This part hangs a hand-guided roll gripper on its hoist and lets it turn about the vertical, 160 degrees each way. The hoist's hook needs a 30 mm hole in an eye 16 mm thick. Measured down from the top of the swivel housing, a plain bush of 20 mm bore starts there, with a lip 1.5 mm proud. A round nut, M16 x 1.5 and 26 mm long, carries the thrust bearing, and its upper end sits 24 mm down. A 6 mm pin crosses nut and spindle 44 mm down. The whole load is 200 kg, in paper dust, and we build 20 a year.

If the eye comes loose from its spindle, everything falls, so I make both from one bar of 42CrMo4, turned and then milled. A 19.96 mm journal runs in the bush and ends in a shoulder, and the M16 x 1.5 stud below takes the nut hard against it.

The smallest section in straight tension is the 13.7 mm thread relief: 1,962 N over 147 mm² is 13 MPa. The 6 mm cross hole sits near the stud's end, below the threads that carry the load. The nut stops at no fixed angle, so that hole is drilled and reamed through both parts together, after zinc plating.

Two flats leave the eye 16 mm thick, with 9 mm of steel over the hole. That steel is stressed the most, because it bends: taken as a beam 40 mm long on free ends, it sees 1,962 x 40 / 4 = 19,620 N mm on 16 x 9² / 6 = 216 mm³, or 91 MPa. Quenched and tempered 42CrMo4 yields at 650 MPa in a bar of this size. The 62 mm collar stands 2 mm above the housing, clear of the bush's lip, and roofs the bush against dust.

CAD program (CadQuery, mm):

```python
"""Eye bolt. The origin is the middle of the collar's underside, 2 mm above the top of the swivel housing (the "cap" below); z points up to the eye."""

import cadquery as cq

RUN = 0.04  # play of a pin, taken off the pin
EDGE = 0.5  # lead-in chamfer
CAP_H = 40
CAP_ROOM = 20
THRUST_BORE = 20
THRUST_H = 10
NUT_H = 20
NUT_SPIGOT = 6
NUT_THREAD = 16
NUT_RELIEF = (13.7, 3)
SPINDLE_PIN_D = 6
SPINDLE_PIN_Z = 6
EYE_COLLAR, EYE_COLLAR_H, EYE_TOP, EYE_H, EYE_LIFT = 62, 6, 44, 70, 2  # the eye and its spindle are one piece; the collar stands over the cap
EYE_D, EYE_Z, EYE_T, EYE_FLAT_Z = 30, 46, 16, 12  # for the hoist's hook

NUT_L, NUT_Z = NUT_H + NUT_SPIGOT, CAP_ROOM - THRUST_H - NUT_H
EYE_END = NUT_Z - CAP_H - EYE_LIFT
EYE_SHOULDER, JOURNAL_D = EYE_END + NUT_L, THRUST_BORE - RUN
EYE_SHANK = [
    (NUT_THREAD - 2, EYE_END),
    (NUT_THREAD, EYE_END + 1),
    (NUT_THREAD, EYE_SHOULDER - NUT_RELIEF[1]),
    (NUT_RELIEF[0], EYE_SHOULDER - NUT_RELIEF[1]),  # thread relief
    (NUT_RELIEF[0], EYE_SHOULDER),
    (JOURNAL_D - 2 * EDGE, EYE_SHOULDER),
    (JOURNAL_D, EYE_SHOULDER + EDGE),
    (JOURNAL_D, 0),
    (EYE_COLLAR - 2 * EDGE, 0),
    (EYE_COLLAR, EDGE),
]
EYE_HEAD = [(EYE_COLLAR, EYE_COLLAR_H), (EYE_TOP, EYE_H - 6), (EYE_TOP - 12, EYE_H)]


def turned(profile):
    """A body turned about z from its outside profile of (diameter, z)."""
    points = [(0, profile[0][1]), *[(d / 2, z) for d, z in profile], (0, profile[-1][1])]
    return cq.Workplane("XZ").polyline(points).close().revolve(360, (0, 0, 0), (0, 1, 0))


def make_eye_bolt():
    # the eye's flats
    flats = (
        cq.Workplane("XY", origin=(0, 0, EYE_FLAT_Z))
        .rarray(1, EYE_T + EYE_COLLAR, 1, 2)
        .box(EYE_COLLAR, EYE_COLLAR, EYE_H, centered=(True, True, False))
    )
    eye_hole = cq.Workplane("XZ", origin=(0, 0, EYE_Z)).circle(EYE_D / 2).extrude(EYE_T, both=True)
    pin_hole = (
        cq.Workplane("YZ", origin=(0, 0, EYE_END + SPINDLE_PIN_Z))
        .circle(SPINDLE_PIN_D / 2)
        .extrude(NUT_THREAD, both=True)
    )
    return (
        turned(EYE_SHANK + EYE_HEAD)
        .cut(flats)
        .cut(eye_hole)
        .edges("%CIRCLE")
        .filter(lambda e: abs(e.radius() - EYE_D / 2) < 1e-4)
        .chamfer(EDGE)
        .cut(pin_hole)
    )


result = make_eye_bolt()
```
